z = 0 at the motor's mounting face.

- First gear of a servo, fixed on a plain motor shaft of 1.5 mm that ends at z 3.85. The motor's boss rises to z 1.3.
- Drives a brass wheel at 9.3 mm centres: 53 teeth, module 0.3, 20°, shift −0.87, from z 2.1 to 2.9. The ratio is 5.3:1.
- Turns inside a fixed hood of 4.5 mm bore with its ceiling at z 4.2.
- 13.2 mN·m at stall and up to 23,400 rpm unloaded, greased, with frequent reversals.
- 50,000 a year.

The load is small: 13.2 / 1.5 = 8.8 N on a tooth, or 37 MPa on face times module (0.8 x 0.3). Free-cutting brass C360 carries that, and is quick to turn, ream and hob.

Ten teeth give the 5.3:1. At 20° so few teeth would be undercut, so the profile is shifted outward by 0.4. That leaves the roots at 2.49 mm and 0.5 mm of wall round the bore. The tips are 3.8 mm across, 0.35 mm a side inside the hood.

The wheel needs only 0.8 mm of face, but the pinion is 2.4 mm long, to grip the plain shaft by friction. The 1.48 mm bore is 0.02 mm tight. Pressed flush with the shaft's end, the pinion stands 0.15 mm above the boss and 0.35 mm below the ceiling.

CAD program (CadQuery, mm):

```python
"""Motor pinion; here z = 0 at its lower end, which stands 1.45 above the motor's mounting face."""

import math
import cadquery as cq


class Gear:
    def __init__(self, module, pressure_angle, teeth, shift, tip_d, backlash):
        self.module = module
        self.pressure_angle = pressure_angle
        self.teeth = teeth
        self.shift = shift
        self.tip_d = tip_d
        self.backlash = backlash


MOTOR_PINION = Gear(0.3, 20, 10, 0.4, 3.8, 0.01)
MOTOR_PINION_L, MOTOR_PINION_BORE = 2.4, 1.48


def involute(angle):
    return math.tan(angle) - angle


def polar(radius, angle):
    return radius * math.cos(angle), radius * math.sin(angle)


def root_d(gear):
    return gear.module * (gear.teeth - 2.5 + 2 * gear.shift)


def half_tooth(gear, radius):
    """Half the angle that a tooth takes up at that radius."""
    pressure = math.radians(gear.pressure_angle)
    base = gear.module * gear.teeth / 2 * math.cos(pressure)
    at_pitch = (math.pi / 2 + 2 * gear.shift * math.tan(pressure) - gear.backlash / gear.module) / gear.teeth
    return at_pitch + involute(pressure) - involute(math.acos(min(1, base / radius)))


def toothed(gear):
    """The outline of a spur gear with a tooth on +x."""
    inner, outer = root_d(gear) / 2, gear.tip_d / 2
    base = gear.module * gear.teeth / 2 * math.cos(math.radians(gear.pressure_angle))
    start = base if base > inner + 0.05 else inner
    radii = [start + (outer - start) * share for share in (0, 0.15, 0.4, 0.7, 1)]
    foot = half_tooth(gear, inner)
    pitch = 2 * math.pi / gear.teeth

    outline = cq.Workplane("XY").moveTo(*polar(inner, -foot))
    for k in range(gear.teeth):
        middle = k * pitch
        rise, fall = ([polar(r, middle + side * half_tooth(gear, r)) for r in radii] for side in (-1, 1))
        fall.reverse()
        if start > inner:
            outline = outline.lineTo(*rise[0])
        outline = (
            outline.spline(rise[1:], includeCurrent=True)
            .threePointArc(polar(outer, middle), fall[0])
            .spline(fall[1:], includeCurrent=True)
        )
        if start > inner:
            outline = outline.lineTo(*polar(inner, middle + foot))
        outline = outline.threePointArc(polar(inner, middle + pitch / 2), polar(inner, middle + pitch - foot))
    return outline.close()


result = (
    toothed(MOTOR_PINION)
    .extrude(MOTOR_PINION_L)
    .faces(">Z")
    .workplane(origin=(0, 0, 0))
    .hole(MOTOR_PINION_BORE)
)
```
